A robot's shelf tower is open at the top between its two side panels. This piece closes it and finishes the front edge. Coordinates: x forward, y from the middle, z from the floor.

- It lies on a top plate at z 1993, whose front edge is at x −65. The plate has 4.5 mm holes at x −200 and −480, y ±150, reached from below.
- The side panels' top flanges are flush at z 1995 and end at y ±287. They run from the front to x −449.8.
- Behind them the tower narrows at 45 degrees, from y ±316 at x −452 to y ±256 at x −512.
- In front, it must hide everything down to z 1921, where another cover begins.
- No screws or dirt traps on top; it is wiped down.
- One a robot, 100 a year.

Flush with the side flanges and lying on the top plate, the sheet has to be 2 mm thick. It is laser-cut from 5052 and folded once, then powder coated.

Between the flanges it is 573 mm wide, which leaves a 0.5 mm joint on each side. Behind them it steps out to y ±314 and follows the tower's 45 degree corners to x −512, to close the area that the side panels' flanges don't reach. The step is at x −450.3, so that the joint is 0.5 mm there too, and the edge at y ±314 runs straight back from it to the 45 degree corners at x −454. A step at those corners would be 4.2 mm behind the flanges' ends, and leave a slot about 27 mm long on each side that traps dirt.

The front edge turns down by 74 mm, from z 1995 to 1921. That fold is at x −60, just ahead of the top plate, hides its edge and stiffens the sheet across the opening.

Four 4 mm holes take pressed-in studs that pass through the top plate and get their nuts from below. The top therefore has no screw heads to catch a cloth.

CAD program (CadQuery, mm):

```python
"""Tower roof."""

import math
import cadquery as cq

SIDES = (1, -1)

PANEL = 2
HEIGHT = 1995
TOWER_HALF = 316
PANEL_REAR = -452
PANEL_LIP = 29
LIP_REAR = -449.8  # where the side panels' top flanges end
TOWER_CORNER = 60
TOWER_REAR = PANEL_REAR - TOWER_CORNER
HEADER_X = -60
HEADER_Z = 1921
ROOF_STUDS = [(x, s * 150) for x in (-200, -480) for s in SIDES]


def symmetric(points):
    """An outline from its half at +y."""
    return [*points, *((x, -y) for x, y in reversed(points))]


half = TOWER_HALF - PANEL_LIP - 0.5
inside = PANEL  # bend radii
outside = inside + PANEL
bend_x, bend_z = HEADER_X - outside, HEIGHT - outside
diagonal = math.sqrt(0.5)

roof = (
    cq.Workplane("XY", origin=(0, 0, HEIGHT))
    .polyline(symmetric([
        (TOWER_REAR, TOWER_HALF - TOWER_CORNER),
        (PANEL_REAR - 2, TOWER_HALF - 2),
        (LIP_REAR - 0.5, TOWER_HALF - 2),
        (LIP_REAR - 0.5, half),
        (bend_x, half),
    ]))
    .close()
    .extrude(-PANEL)
)

# The header flange with its bend, folded down from the front edge
header = (
    cq.Workplane("XZ")
    .moveTo(bend_x, HEIGHT)
    .threePointArc((bend_x + outside * diagonal, bend_z + outside * diagonal), (HEADER_X, bend_z))
    .lineTo(HEADER_X, HEADER_Z)
    .lineTo(HEADER_X - PANEL, HEADER_Z)
    .lineTo(HEADER_X - PANEL, bend_z)
    .threePointArc((bend_x + inside * diagonal, bend_z + inside * diagonal), (bend_x, HEIGHT - PANEL))
    .close()
    .extrude(half, both=True)
)

result = (
    roof.union(header)
    .faces(">Z")
    .workplane(origin=(0, 0, HEIGHT))
    .pushPoints(ROOF_STUDS)
    .hole(4, PANEL)
)
```
